A round weight under an underwater vehicle must stay locked near the surface and come free at depth. This sliding piece does the locking; six are needed a year. From the face of a 10 mm guide plate, a 20 mm bore runs back 42 mm and is shut on air. The plate has a 10.1 mm hole on the bore's axis, and the sea reaches the bore's front through two 3 mm holes, 8.5 mm to each side of that axis. The weight's axis lies 82.5 mm in front of the same face; its rim has a 65 mm radius, above a groove of 56 mm radius. A 12 mm coil spring on the bore's floor pushes with 25 N at 33 mm length and may close to 23 mm. The piece must be clear of the rim by 25 m depth and survive 3,000 m. It carries up to 70 N sideways at the rim.

The piece is a small piston with a pin on its front. It is turned from stainless steel 316, since its nose stands in sea water and slides often.

The nose is 9.9 mm thick and 26 mm long. Pushed out, it ends 56.5 mm from the weight's axis, 8.5 mm under the rim and just short of the groove's floor. The head is 32 mm long in a 42 mm bore, so it can draw back 10 mm, which clears the rim by 1.5 mm.

The head's diameter is 19.93 mm. Its groove, with a 15.8 mm floor, squeezes a 2.5 mm O-ring by 16%. Nose, land and groove are turned in one chucking, so they run true in bore and plate.

A 13 mm pocket, 23 mm deep, houses the spring and keeps the latch short. At 3,000 m the piece rests on its rear rim: 9.4 kN over the 149 mm² inside its chamfer is 63 MPa.

The part in CadQuery (millimetres):

```python
"""Latch plunger."""

import cadquery as cq

LEAD_IN = 0.5
KEEPER_D = 10
LATCH_BORE = 20
LATCH_STROKE = 10
PLUNGER_L = 32
PLUNGER_NOSE = 26
RELEASE_SPRING_D = 12
RELEASE_SPRING_L = 33

# a lead-in chamfer on each square edge
body = (
    cq.Workplane("XY")
    .circle((LATCH_BORE - 0.07) / 2)
    .extrude(-PLUNGER_L)
    .faces("<Z or >Z")
    .edges()
    .chamfer(LEAD_IN)
)
nose = (
    cq.Workplane("XY")
    .circle((KEEPER_D - 0.1) / 2)
    .extrude(PLUNGER_NOSE)
    .faces(">Z")
    .edges()
    .chamfer(LEAD_IN)
)
groove = (
    cq.Workplane("XY", origin=(0, 0, -6.4))
    .circle(LATCH_BORE / 2)
    .circle(15.8 / 2)
    .extrude(6.4 - 3)
)
plunger_pocket = (
    cq.Workplane("XY", origin=(0, 0, -PLUNGER_L))
    .circle((RELEASE_SPRING_D + 1) / 2)
    .extrude(RELEASE_SPRING_L - LATCH_STROKE)
)

result = body.union(nose).cut(groove).cut(plunger_pocket)
```
